This part joins a benchtop pH meter's case to the 7 mm steel post, with a 10 x 2 mm head at its foot and a knurl, 7.2 mm over its crests, just above the head, on which the probe arm turns. With heights from the bench and distances from the post's axis, the case has a channel underneath, 50.6 mm wide with its ceiling at 9 mm, that ends at 78.3 mm and has pilot holes for 2.9 mm screws at 40 and 66; a rubber foot, 12 mm across and 6.5 high, stands 16 mm out on the other side. The arm is 28 mm wide and rests at 15 mm, and its 2 mm sole, at 9.3 mm, has a 13.6 mm hole with a 5.6 mm notch opposite the nose: it must drop on with its nose over the case, lock once turned, stop after 240 degrees anticlockwise and pass on 1.3 N m (8 N at 163 mm), in salty splashes, on 6,000 meters a year.

The plate must hold a post upright, lock the arm and limit its swing, and still fit under the case. Moulded ABS gives collar, lug and peg in one piece.

- The collar grips the post over 12 mm. The arm's moment presses there with 6 x 1300 / (7 x 12²) = 7.7 MPa, which is low for ABS. Its 6.97 mm bore makes the 7 mm post a press fit.
- A lug reaches 9.3 mm from the axis, 2.5 mm over the edge of the sole's hole, and lies 0.5 mm above the sole. It points away from the case, so the notch passes it only with the nose over the case. An opening below it lets the mould core form its underside without a slide.
- The 6 mm peg stands 19.6 mm from the axis, 60 degrees from the case's side. It meets the arm's flanks at both ends of the 240 degrees.
- The 2.5 mm skin is stiffened by 1.6 mm ribs, and the rim stays 1 mm off the bench so that the foot carries the load.

CAD program (CadQuery, mm):

```python
"""Base plate."""

from math import cos, radians, sin, tan
import cadquery as cq

WALL, DRAFT = 2.5, 1.5
PLAY = 0.3
CLEAR_D = 3.3
PLATE_R, PLATE_Z, PLATE_H, PLATE_LEN = 25, 1, 9, 78  # its rim is clear of the bench
PLATE_SCREWS = [(-66, 0), (-40, 0)]
PLATE_SEAT_Z = 5
POST_D = 7
POST_HEAD_H = 2
POST_SEAT_Z, POST_FIT, COLLAR_D, COLLAR_TOP = PLATE_Z + POST_HEAD_H, 6.97, 13, 15  # the post is pressed into the plate's collar
SOLE_Z, SOLE_T, LUG_R, LUG_W, LUG_T = PLATE_H + PLAY, 2, 9.3, 5, 2.5  # the upright's sole turns under a lug on the collar
SWING, PEG_D, PEG_H = (-90, 150), 6, 3.5  # a peg ends the swing both ways; the lug passes the sole's notch at the first end only
UPRIGHT_W = 28


def slope(angle):
    return tan(radians(angle))


def post(x, y, z0, z1, d, draft=0.5):
    """An upright boss or hole, d across at z0, that narrows toward z1."""
    height = abs(z1 - z0)
    return cq.Workplane(
        obj=cq.Solid.makeCone(
            d / 2,
            d / 2 - height * slope(draft),
            height,
            cq.Vector(x, y, z0),
            cq.Vector(0, 0, 1 if z1 > z0 else -1),
        )
    )


def plate_body(inset=0):
    r, end, corner = PLATE_R - inset, inset - PLATE_LEN, 5 - inset
    return (
        cq.Workplane("XY", origin=(0, 0, PLATE_Z))
        .moveTo(0, -r)
        .threePointArc((r, 0), (0, r))
        .lineTo(end + corner, r)
        .tangentArcPoint((end, r - corner), relative=False)
        .lineTo(end, corner - r)
        .tangentArcPoint((end + corner, -r), relative=False)
        .close()
        .extrude(PLATE_H - PLATE_Z - inset, taper=DRAFT)
    )


def lug_window():
    """The opening in the plate through which the underside of the lug is moulded."""
    length, width = LUG_R + 0.2, LUG_W + 0.4
    spread = 2 * SOLE_Z * slope(1)
    return (
        cq.Workplane("XY", origin=(length / 2, 0, SOLE_Z + SOLE_T + 0.5))
        .rect(length, width)
        .workplane(offset=-SOLE_Z)
        .rect(length + spread, width + spread)
        .loft(ruled=True)
        .cut(post(0, 0, COLLAR_TOP, 0, COLLAR_D - 0.5, 1))
    )


ceiling, blind = PLATE_H - WALL, (360 + SWING[0] - SWING[1]) / 2  # the peg meets the upright's sides this far from its nose
plate = plate_body().faces(">Z").edges().fillet(1.5).cut(plate_body(WALL))

# ribs
rib_plane = cq.Workplane("XY", origin=(0, 0, ceiling))
rib_depth = PLATE_Z + 0.5 - ceiling
long_rib = PLATE_LEN - 15.5
long_x = -PLATE_LEN + 1.5 + long_rib / 2
spoke = PLATE_R - POST_D / 2 - 3.5
plate = (
    plate.union(
        rib_plane.pushPoints([(long_x, -14), (long_x, 14)])
        .rect(long_rib, 1.6)
        .extrude(rib_depth, taper=1)
    )
    .union(
        rib_plane.pushPoints([(-53, 0), (-22, 0)])
        .rect(1.6, 2 * PLATE_R - 3)
        .extrude(rib_depth, taper=1)
    )
    .union(
        rib_plane.polarArray(POST_D / 2 + 2 + spoke / 2, 45, 270, 7)
        .rect(spoke, 1.6)
        .extrude(rib_depth, taper=1)
    )
)

# lug, collar and peg
lug_plane = cq.Workplane("XY", origin=(0, 0, SOLE_Z + SOLE_T + 0.5))
lug = (
    lug_plane.circle(LUG_R)
    .extrude(LUG_T)
    .intersect(lug_plane.box(LUG_R + 1, LUG_W, LUG_T, centered=(False, True, False)))
)
plate = plate.union(lug)
for end in (POST_SEAT_Z, COLLAR_TOP):
    plate = plate.union(post(0, 0, ceiling, end, COLLAR_D, 1))
plate = plate.cut(lug_window())
plate = plate.cut(cq.Workplane("XY").circle(POST_FIT / 2).extrude(COLLAR_TOP))  # reamed; the post's knurl bites into it

peg_r, peg_angle = (UPRIGHT_W + PEG_D) / 2 / sin(radians(blind)), radians(SWING[1] + blind - 90)
peg_x, peg_y = peg_r * cos(peg_angle), peg_r * sin(peg_angle)
plate = plate.union(post(peg_x, peg_y, PLATE_H, PLATE_H + PEG_H, PEG_D))
plate = plate.cut(post(peg_x, peg_y, ceiling, PLATE_H + PEG_H - 2, PEG_D - 3.4, 1))

for x, y in PLATE_SCREWS:
    plate = plate.union(post(x, y, ceiling, PLATE_SEAT_Z, 7))
    plate = plate.cut(post(x, y, PLATE_SEAT_Z, PLATE_H, CLEAR_D + 0.1))

result = plate
```
